At the rear end of a robot's gas-loaded counterbalance cylinder, this part swings on a fixed 50 mm pin through about 36° and passes on a pull of up to 50 kN. From the pin's axis, with x along the cylinder, two bushes of 50 × 55 × 40 mm run on the pin between side faces 274 mm apart, with loose spacers to fill the rest; the barrel, 75 mm outside with a 72 mm spigot and 60 mm bore, ends at x = 41, and four M12 tie rods on a 70 mm square clamp it, with up to 21 kN each. The barrel's rear side holds only air, which must breathe through an M10 × 1 filter, and a dust cover hangs on four M8 posts behind, also on a 70 mm square; 300 are built yearly.

A 100 mm cube of S355 has room for every interface, so I saw it from square bar and machine it from four sides.

The cross bore is 55 mm right through, for a bush from each end. Both mouths have a 0.5 mm chamfer: with one at +y alone, the sharp edge at -y could shave the bush that is pressed in there. I bore from +y and cut the chamfer at -y through the bore, with a back-chamfering tool, so four sides are still enough. At 50 kN the bushes see 50,000 / (50 × 80) = 12.5 MPa. Beside the bore 22.5 mm of steel remain above and below, which makes 11 MPa.

The barrel sits in a 72 mm recess, 9 mm deep from the front face, with 13.5 mm of metal between its floor and the bush. The M12 threads are 22 mm deep, so that 19 mm of rod can engage. They lie in the corners, clear of the bore. The M8 threads for the cover's posts are at the back.

For the breather I drill 6 mm up from the underside and meet it with a 4 mm hole from the recess floor, 24 mm below the centre. That opens inside the barrel's bore, with no pipe.

The model, in CadQuery:

```python
"""Pivot block."""

import cadquery as cq

PITCH = {3: 0.5, 4: 0.7, 5: 0.8, 6: 1, 8: 1.25, 10: 1.5, 12: 1.75, 16: 2, 20: 2.5, 24: 3}


def tap(d, depth, fine=None):
    """The core diameter, thread diameter, thread depth and core depth of a tapped hole."""
    pitch = fine or PITCH[d]
    return round(d - pitch + 0.01, 1), d, depth, depth + 2 * pitch


PIVOT_D = 50
BARREL_X = 41
BARREL_SEAT = 9
BLOCK_HALF = 50
BLOCK_WIDTH = 100
TIE_SQUARE = 70
BARREL_SPIGOT = 72
PIVOT_BUSH = (PIVOT_D, PIVOT_D + 5, 40)

pivot = (
    cq.Workplane("XY")
    .box(2 * BLOCK_HALF, BLOCK_WIDTH, 2 * BLOCK_HALF)
    # the bore for the bushes, chamfered at both ends
    .faces(">Y").workplane(origin=(0, 0, 0))
    .hole(PIVOT_BUSH[1])
    .edges("%CIRCLE").chamfer(0.5)
    # the barrel seat
    .faces(">X").workplane(origin=(0, 0, 0))
    .circle(BARREL_SPIGOT / 2).cutBlind(-BARREL_SEAT)
    .faces(">X").edges("%CIRCLE").chamfer(1)
    # tie holes
    .faces(">X").workplane(origin=(0, 0, 0))
    .rect(TIE_SQUARE, TIE_SQUARE, forConstruction=True).vertices()
    .cboreHole(*tap(12, 22))
    # hood posts
    .faces("<X").workplane(origin=(0, 0, 0))
    .rect(TIE_SQUARE, TIE_SQUARE, forConstruction=True).vertices()
    .cboreHole(*tap(8, 14))
)

# for the air behind the piston
pivot = (
    pivot
    .faces("<Z").workplane(origin=(BARREL_X - 6, 0, 0))
    .cboreHole(*tap(10, 8, 1))
    .faces("<Z").workplane(origin=(BARREL_X - 6, 0, 0))
    .hole(6, 30)
    .cut(cq.Workplane("YZ", origin=(BARREL_X, 0, -24)).circle(4 / 2).extrude(-6))
)

result = pivot
```
